Design the inner skin of an oven door. It closes a folded pan with 563.6 × 503.6 mm inside and faces hot glass.

Datum at the door's centre, seen from the front, x right, y up. It rests on M4 tapped posts at x ±265, y ±65 and ±210, and at x ±100, y ±235. The window is 390 × 322 mm with 14 mm corners; its folded lining is welded to the front of your sheet. The glass hangs from four M5 shoulder screws at x ±230.4, y ±201.9, which together carry 60 N of weight and 134 N of spring force.

A 16 mm bearing passes through at (−265, 20). A 10 mm stop pin at (−252, 7) can push sideways with 870 N. A lug 40 mm wide and 5 mm thick passes the bottom edge at x −174, lying on the pan's 1.2 mm flange. 800 a year.

Facing hot glass, paint would be at risk, so I use bare 304 stainless. A flat laser-cut sheet 1.2 mm thick is enough, as twelve posts carry it.

It measures 562.6 × 502.6 mm, 0.5 mm clear of the pan on each side. The post holes are 4.5 mm.

The glass screws need more thread than the sheet has: 1.2 mm holds only 1.5 turns of M5. Their holes are therefore 6.4 mm, for clinch nuts. These must be the hardened stainless kind made for stainless sheet, as ordinary ones are not hard enough to clinch into 304.

The bearing's hole is 16.2 mm. The stop pin's is 10.4 mm, so that a pin already welded in the pan still finds it, and the sheet supports the pin once it leans 0.2 mm. Then 870 / (10 × 1.2) = 73 MPa bears on the edge, well within 304.

At the bottom edge a notch 42 mm wide and 5.5 mm deep clears the lug by 1 mm at its sides and top.

The model, in CadQuery:

```python
"""Door liner."""

import math
import cadquery as cq

CLEAR = {3: 3.4, 4: 4.5, 5: 5.5, 6: 6.6}
CLINCH = {3: (4.2, 6.3, 1.5), 4: (5.4, 7.9, 2), 5: (6.4, 8.7, 2), 6: (8.7, 11, 4)}  # shank, body, height
WELD_PLAY = 0.2
HEIGHT = 552
FOOT_H = 32
MID_Z = (FOOT_H + HEIGHT) / 2
PAN_T = 1.2
AXIS_X = 428
DOOR_W = 566
DOOR_H = 506
WINDOW_W, WINDOW_H, WINDOW_R = 390, 322, 14
DOOR_POSTS = [(s * 265, y) for s in (-1, 1) for y in (-210, -65, 65, 210)] + [(x, s * 235) for s in (-1, 1) for x in (-100, 100)]
PANE_W = 464
PANE_H = 407
PANE_CHAMFER = 16
EDGE_PAD_T = 1
SPOOL_ROOT_D = 16
SPOOL_OFF = (SPOOL_ROOT_D / 2 + EDGE_PAD_T) * math.cos(math.radians(45)) - PANE_CHAMFER / 2
SPOOLS = [(sx * (PANE_W / 2 + SPOOL_OFF), sy * (PANE_H / 2 + SPOOL_OFF)) for sx, sy in ((1, 1), (-1, 1), (-1, -1), (1, -1))]
STAY_X = 574
STAY_L = 320
STAY_LUG = (40, 50, 5)
HANDLE_X = 163
HANDLE_Z = 312
LATCH_BUSH_D = 16
CAM_W = 16
STOP_PIN_D = 10
CAM_STOP = (CAM_W + STOP_PIN_D) / 2


def oblong(w, h, r):
    return cq.Workplane("XY").rect(w, h).extrude(PAN_T).edges("|Z").fillet(r)


SPINDLE_IN_DOOR = (HANDLE_X - AXIS_X, HANDLE_Z - MID_Z)

window = oblong(WINDOW_W, WINDOW_H, WINDOW_R)
stay_notch = oblong(STAY_LUG[0] + 2, 2 * (PAN_T + STAY_LUG[2] + 1), 1).translate(
    (STAY_X - STAY_L - AXIS_X, -DOOR_H / 2, 0)
)

result = (
    oblong(DOOR_W - 2 * PAN_T - 1, DOOR_H - 2 * PAN_T - 1, 2)
    .cut(window)
    .cut(stay_notch)
    .faces(">Z")
    .workplane(origin=(0, 0, PAN_T))
    .pushPoints(DOOR_POSTS)
    .hole(CLEAR[4])
    .pushPoints(SPOOLS)
    .hole(CLINCH[5][0])
    .pushPoints([SPINDLE_IN_DOOR])
    .hole(LATCH_BUSH_D + 0.2)
    .pushPoints([(SPINDLE_IN_DOOR[0] + CAM_STOP, SPINDLE_IN_DOOR[1] - CAM_STOP)])
    .hole(STOP_PIN_D + 2 * WELD_PLAY)
)
```
